A robot arm's iron foot bolts down on this plate, which closes the upper end of a steel tube, 406.4 mm outside with a 10 mm wall. About the common axis, the foot has four M20 screws on a 536 mm circle, in lugs 25 mm thick that reach 295 mm out, and two 12 mm locating pins 462 mm apart, midway between screws. Seen from above, the line through the pins lies 35 degrees anticlockwise of the cell's length, which is the program's x. Cables hang and twist through the middle within 170 mm of the axis and must not rub; an end-stop hit brings 8 kNm of tipping or 6.5 kNm of twist, and 20 plates are needed a year.

The lugs set the outline: an octagon 590 mm across flats carries them to their ends and weighs less than a square.

It is laser-cut from 25 mm S235 and welded to the tube. Welding pulls it out of flat, so it is faced to 24 only afterwards, and then tapped and reamed in that state. M20 threads get 24 mm, 1.2 diameters.

Tipping pulls one screw with 8 kNm / 0.536 m = 15 kN, 65 mm outside the tube. Spread over a width of 130 mm, that bends the plate to about 78 MPa.

The 375 mm bore leaves the cables 17 mm to its edge, yet still covers the tube's wall. The pins lie outside the tube, clear of its weld, and fix the arm's direction when it is taken off and put back.

CAD program (build123d, mm):

```python
"""Pedestal top."""

import math
from build123d import *

PIN_D = 12
ARM_FACING = 35
PEDESTAL_FACED = 24
PEDESTAL_TOP = 590
PEDESTAL_BORE = 375  # in the top: the loom's loop hangs and twists clear of its edge
FOOT_BOLTS = 536
DOWN = (Align.CENTER, Align.CENTER, Align.MAX)
CUT = Mode.SUBTRACT
FOOT_PINS = [(0, -231), (0, 231)]


def spots(points, z=0, on=Location()):
    return [on * Pos(x, y, z) for x, y in points]


def polar(r, angle):
    return r * math.cos(math.radians(angle)), r * math.sin(math.radians(angle))


def bolt_circle(across, count, z=0, on=Location(), start=None):
    return spots([polar(across / 2, (180 / count if start is None else start) + k * 360 / count) for k in range(count)], z, on)


def lifted(places, by):
    return [at * Pos(0, 0, by) for at in places]


def drill(places, d, depth, above=0):
    with Locations(*lifted(places, above)):
        Cylinder(d / 2, depth + above, align=DOWN, mode=CUT)


with BuildPart() as p:
    with BuildSketch():
        RegularPolygon(PEDESTAL_TOP / 2, 8, major_radius=False, rotation=22.5)
        Circle(PEDESTAL_BORE / 2, mode=CUT)
    extrude(amount=PEDESTAL_FACED)
    drill(bolt_circle(FOOT_BOLTS, 4, PEDESTAL_FACED, Rot(0, 0, ARM_FACING)), 20, PEDESTAL_FACED)
    drill(spots(FOOT_PINS, PEDESTAL_FACED, Rot(0, 0, ARM_FACING - 90)), PIN_D, PEDESTAL_FACED)

result = p.part
```
